A round bar moves a torch sideways when a knob turns a pinion. Design the toothed piece that lies in the bar. Lengths count from the bar's rear end; heights count from its axis.

- Bar: 108 mm long, with a groove from end to end, 8 mm wide, its floor at 6 mm.
- Pinion: 17 teeth, module 1, 20 degree pressure angle, its axis at a height of 21.5 mm. It meets the bar at 32 mm in mid travel, and the bar moves 25 mm each way.
- The housing's slot clears 8.8 mm in width and 14.4 mm in height.
- A link clamps round the bar from 90 to 108 mm. It takes its angle from whatever stands in its 8.4 mm slot.
- A hand puts up to 2 N m on the pinion.
- Dusty welding shop; 300 a year.

With 8.5 mm of pitch radius, 2 N m becomes 235 N at the teeth. On 8 mm of width that bends a rack tooth with roughly 235 / (8 × 1 × 0.48) = 61 MPa, easy for C45. The section works out at 8 × 8 mm, so bright square bar fits the groove as bought. It is sawn to length, toothed and nickel plated.

The pitch line lies at 13 mm and the tips at 14, which leaves 0.4 mm under the housing's slot. The pinion works between 7 and 57 mm, and twenty gaps from about 4 to 63 mm cover that.

Two counterbored M3 screws sit at 72 and 86 mm. The pinion never reaches their heads, and both stay clear of the link. The rear end needs no screw, since the tooth force presses the strip into its groove.

The plain end runs on to 108 mm and serves as the link's key.

The part in build123d (millimetres):

```python
"""Cross rack. Heights run along x from the bar's axis; z runs forward from the pinion's place in mid travel, 32 mm from the bar's rear end."""

import math
from build123d import *

CLEAR = {3: 3.4, 4: 4.5, 5: 5.5, 6: 6.6, 8: 9, 10: 11}
HEAD_SINK = {3: (6, 3.3), 5: (10, 5.5), 6: (11, 6.5), 8: (14, 8.5)}  # counterbores for ISO 4762 heads
MODULE = 1
RACK_W, RACK_FLOOR, RACK_LINE = 8, 6, 13
RACK_TOP = RACK_LINE + MODULE
CROSS_BAR, CROSS_TEETH, CROSS_RACK_SCREWS = (-32, 76), (-9, 10), (40, 54)  # ends; first and last gap; screws
X = Vector(1, 0, 0)
Z = Vector(0, 0, 1)
DOWN = (Align.CENTER, Align.CENTER, Align.MAX)


def at(point, z_dir=Z, x_dir=None):
    """A place with its z axis, and if it matters its x axis, along the given ways."""
    return Location(Plane(origin=point, z_dir=z_dir, x_dir=x_dir))


def block(x0, y0, z0, x1, y1, z1, mode=Mode.ADD):
    with Locations(((x0 + x1) / 2, (y0 + y1) / 2, (z0 + z1) / 2)):
        Box(abs(x1 - x0), abs(y1 - y0), abs(z1 - z0), mode=mode)


def sink(d, depth):
    Cylinder(d / 2, depth, align=DOWN, mode=Mode.SUBTRACT)


def counterbored(d, depth):
    sink(CLEAR[d], depth)
    sink(*HEAD_SINK[d])


ends = CROSS_BAR
gaps = CROSS_TEETH
screws = CROSS_RACK_SCREWS

slope, half = math.tan(math.radians(20)), math.pi * MODULE / 4
root, tip = half - 1.25 * MODULE * slope, half + MODULE * slope
with BuildPart() as strip:
    block(RACK_FLOOR, -RACK_W / 2, ends[0], RACK_TOP, RACK_W / 2, ends[1])
    with BuildSketch(Plane.XZ):
        with Locations(*[(RACK_LINE, k * math.pi * MODULE) for k in range(gaps[0], gaps[1] + 1)]):
            Polygon((-1.25 * MODULE, -root), (MODULE, -tip), (MODULE, tip), (-1.25 * MODULE, root), align=None)
    extrude(amount=RACK_W, both=True, mode=Mode.SUBTRACT)
    with Locations(*[at((RACK_TOP, 0, z), X) for z in screws]):
        counterbored(3, RACK_TOP - RACK_FLOOR)

result = strip.part
```
